Between two planetary stages in an electric hand, this part carries three planets of the first stage and turns the second stage's sun shaft, at up to 1,370 rpm and 82 mN m. Taking the upper face of the second stage's planets as zero, a fixed face closes the space at 4.3 mm, and the first planets, 2.5 mm thick, must run below it on 2.5 mm pins 4 mm long, 5.4 mm from the axis. The sun shaft's shoulder is at 0.1 mm, with a stub above it of 2.96 mm diameter, 1.3 mm long, with four flats 2.4 mm across; the surrounding ring gear is 17.4 mm inside, the planets of both stages are brass, light lithium grease is shared by all gears, and the yearly need is 200.

The planets take 2.5 of the 4.3 mm, so 1.8 mm is left for plate and end play. The plate is 1.4 mm thick, which leaves 0.1 mm below it and 0.3 mm in all round the planets above.

Brass planets can rub on both of its faces. Bronze on brass is a poor pair under load, but spur gears have next to no thrust, so in grease a plate of phosphor bronze needs no washers. It is a turned disc of 15 mm, 1.2 mm clear of the ring gear all round.

Three holes are reamed to 2.48 mm, so the pins are pressed in by 0.02 mm. Each pin carries only 82 / (3 × 5.4) = 5 N. Outside each hole 0.86 mm of metal remains.

The middle hole is broached with four flats 2.44 mm across, which pass the torque to the stub. Its round corners, at 3 mm, centre the shaft.

CAD program (FreeCAD, mm):

```python
"""First carrier. Its z = 0 lies 0.1 mm below the upper face of the second stage's planets."""

import math
import FreeCAD as App
import Part
from FreeCAD import Vector

RUN = 0.04
UNDERSIZE = 0.02


def polar(radius, angle, centre=(0, 0)):
    return centre[0] + radius * math.cos(math.radians(angle)), centre[1] + radius * math.sin(math.radians(angle))


def pitch_radius(gear):
    module, teeth = gear
    return module * teeth / 2


SUN = (0.3, 12)  # module, teeth
PLANET = (0.3, 24)
ORBIT, THIRDS = pitch_radius(SUN) + pitch_radius(PLANET), (0, 120, 240)
FIRST_PLATE = (0.2, 1.6)
DOWEL_D = 2.5
SUN_STUB = 3
SUN_SQUARE = 2.4
FIRST_CARRIER_D = 15
LEAD = 0.1


def layer(d, low, high, x=0, y=0):
    """A round disc between two heights."""
    return Part.makeCylinder(d / 2, high - low, Vector(x, y, low))


def four_flats(d, across, low, high):
    """A round hole with four flats."""
    square = Part.makeBox(across, across, high - low, Vector(-across / 2, -across / 2, low))
    return layer(d, low, high).common(square)


FIRST_HOLES = [layer(DOWEL_D - UNDERSIZE, *FIRST_PLATE, *polar(ORBIT, a)) for a in THIRDS]


def first_carrier_hole():
    return four_flats(SUN_STUB, SUN_SQUARE + RUN, *FIRST_PLATE)


carrier = layer(FIRST_CARRIER_D, *FIRST_PLATE)
carrier = carrier.makeChamfer(LEAD, [e for e in carrier.Edges if isinstance(e.Curve, Part.Circle)])
carrier = carrier.cut(first_carrier_hole())
for hole in FIRST_HOLES:
    carrier = carrier.cut(hole)

result = carrier
Part.show(result)
```
